Two front doors of a laboratory instrument each hang on two concealed hinges. Please design the fixed half, one design for left and right. The door's leaf always sits above it.

Datum: the pin's axis and the bracket's mid-height; x inboard, y backward.

- Post: face at y = 18, M4 nuts at x = 26.5, 21 mm above and below the middle. A cover leaves a notch 66 mm high, from x = 14.5 to 35.5.
- Pin: 5 × 28 mm, held fast in the bracket. The leaf turns on it, from 8 to 20 mm above the middle.
- Door: its side wall lies at x = -9.5 to -5.5 and reaches y = 15. It swings forward 105° and must stop there.
- Leaf: when shut, its inner face is at y = -8. Its tail has a flat face in the pin's axial plane, reaching 15 mm behind the pin. Two screw heads, 7 mm across and 4 mm high, stand on the inner face at x = 22 and 35, 14 mm above the middle. They hold the leaf to a pad in the door, whose face is at y = -14 and runs on below the leaf.

A user may push the open door with 20 N, 400 mm from the pin; two brackets share this. Indoor use, 1,600 a year.

The door's rear corner swings on a radius of √(9.5² + 15²) = 17.8 mm, straight through the space between pin and post. A straight arm would block it. The bracket therefore runs forward and inboard from the pin, then turns back to the post. Its rear leg starts at x = 21, 3.2 mm outside that circle. The arm slopes by 15°, in line with the door at 105°, and clears the door's wall by about 0.5 mm.

A lug on the arm stops the leaf's tail. Each bracket takes 20 × 400 / 2 = 4,000 N mm; at a lever of about 12 mm this is some 340 N. Tail and lug meet over 6.7 × 6 mm, so the pressure is about 8.5 MPa.

Lug, arm and foot are symmetrical about mid-height, so the piece turned over serves the other side. The foot is 54 mm high, within the 66 mm notch.

I mill it from 6061-T6 and ream the pin's hole, 14 mm long, for a tight fit. The inside corner has a 4 mm radius for the cutter.

The part in OpenSCAD (millimetres):

```openscad
// Hinge bracket.

$fn = 96;

HINGE_Y = -18;
SWING = 105;
BRACKET_HOLES = [for (z = [-21, 21]) [26.5, 13, z]];
eps = 0.01;

c = cos(SWING);
s = sin(SWING);

// A point at x on the line parallel to the arm's centre line, at the distance off behind it.
function edge(x, off) = [x, (off + c * x) / s];

function unit(v) = v / norm(v);

// Arc of radius r, as points, that rounds corner p on the way from a to b.
function fillet(a, p, b, r, steps = 24) =
    let (
        u = unit(a - p),
        v = unit(b - p),
        half = acos(u * v) / 2,
        centre = p + unit(u + v) * r / sin(half),
        first = p + u * r / tan(half) - centre,
        start = atan2(first[1], first[0]),
        sweep = (180 - 2 * half) * sign(cross(-u, v))
    )
    [for (i = [0:steps])
        let (t = start + sweep * i / steps)
        centre + r * [cos(t), sin(t)]];

module arm_profile() {
    low = edge(5 * c, -5);
    high = edge(-5 * c, 5);
    outer = [32, -HINGE_Y];
    inner = [21, -HINGE_Y];

    polygon(concat(
        [[0, 0], low],
        fillet(low, edge(32, -5), outer, 6),
        [outer, inner],
        fillet(inner, edge(21, 5), high, 4),
        [high]
    ));
    circle(r = 5);
}

module bracket() {
    difference() {
        union() {
            linear_extrude(height = 14, center = true)
                arm_profile();
            linear_extrude(height = 28, center = true)
                polygon([[8, -7.2], [17, -7.2], edge(17, 0), edge(8, 0)]);
            translate([21, 13, -27])
                cube([11, -HINGE_Y - 13, 54]);
        }
        cylinder(d = 5, h = 14 + 2 * eps, center = true);
        for (p = BRACKET_HOLES)
            translate(p - [0, eps, 0])
                rotate([-90, 0, 0])
                    cylinder(d = 4.5, h = 5 + 2 * eps);
    }
}

bracket();
```
